To join a solid copper wire to a circuit board without stripping it, a jack uses eight of these terminals, 8,000,000 a year. The wire, 0.40 to 0.64 mm in copper and 0.8 to 1.2 mm over its insulation, is punched down onto a plastic slot floor 5.3 mm above the board; the terminal stands in a plastic well 2.8 x 0.6 mm inside its flared mouth and 8.1 mm deep, and joins the board, 1.6 ± 0.16 mm thick, in a plated 1.0 mm hole without solder. The joint must stay gas-tight indoors at 5 to 60 °C, and the press tools can't cut a slot narrower than 0.8 of the metal's thickness.

The thinnest copper sets the fork: its slot is 0.32 mm wide, so even a 0.40 mm wire is squeezed. The tool limit then caps the metal at 0.40 mm, and 0.38 mm is used. It is spring-temper phosphor bronze, stamped in a progressive die and tinned.

The mouth is 1.2 mm wide and narrows over 1 mm, which guides the wire and slices its insulation. The slot's root lies 4.9 mm above the board, below the plastic floor, so the wire stops on plastic and not in the root. Each prong is 1.14 mm wide. With an estimated 50 N on the wire, 0.9 mm above the root, it sees 50 x 0.9 / 0.082, about 550 MPa.

Below, a pin with an eye bulges to 1.15 mm and closes as it is pressed into the 1.0 mm hole. Shoulders on each side stand on the board and take the punch.

The model, in CadQuery:

```python
"""IDC blade."""

import cadquery as cq

CORNER_R = 0.4
BLADE_W, BLADE_L, BLADE_T = 2.6, 7.8, 0.38
FORK_W, FORK_L, FORK_MOUTH, FORK_LEAD = 0.32, 2.9, 1.2, 1
PIN_W, PIN_L, PIN_TIP_W, EYE_W, EYE_L = 0.9, 1.95, 0.5, 0.32, 1.4
BULGE_W, BULGE_L = 1.15, 0.6  # the eye's legs stand out so far, and close as they are pressed into the hole


def plate(corners):
    """Extrudes a polygon; a third number rounds the corner."""
    body = (
        cq.Workplane("XY", origin=(0, 0, -BLADE_T / 2))
        .polyline([corner[:2] for corner in corners])
        .close()
        .extrude(BLADE_T)
    )
    for u, v, r in (corner for corner in corners if len(corner) == 3):
        body = body.edges(cq.selectors.NearestToPointSelector((u, v, 0))).fillet(r)
    return body


def both_sides(half):
    """Completes corners that are symmetric about their second axis."""
    return half + [(-u, *rest) for u, *rest in reversed(half)]


def blade_corners():
    """The fork and its pin, from the shoulder that stands on the board."""
    r, edge = BLADE_T / 2, BLADE_W / 2
    bulge = [(BULGE_W / 2, -(EYE_L + side * BULGE_L) / 2) for side in (1, -1)]
    pin = [(PIN_TIP_W / 2, -PIN_L, r), *bulge, (PIN_W / 2, 0), (edge, 0, r)]
    prong = [(edge, BLADE_L, CORNER_R), (FORK_MOUTH / 2, BLADE_L, r), (FORK_W / 2, BLADE_L - FORK_LEAD), (FORK_W / 2, BLADE_L - FORK_L, 0.45 * FORK_W)]
    return both_sides(pin + prong)


eye = (
    cq.Workplane("XY", origin=(0, -EYE_L / 2, -BLADE_T))
    .slot2D(EYE_L, EYE_W, 90)
    .extrude(2 * BLADE_T)
)
blade = plate(blade_corners()).cut(eye)

result = blade
```
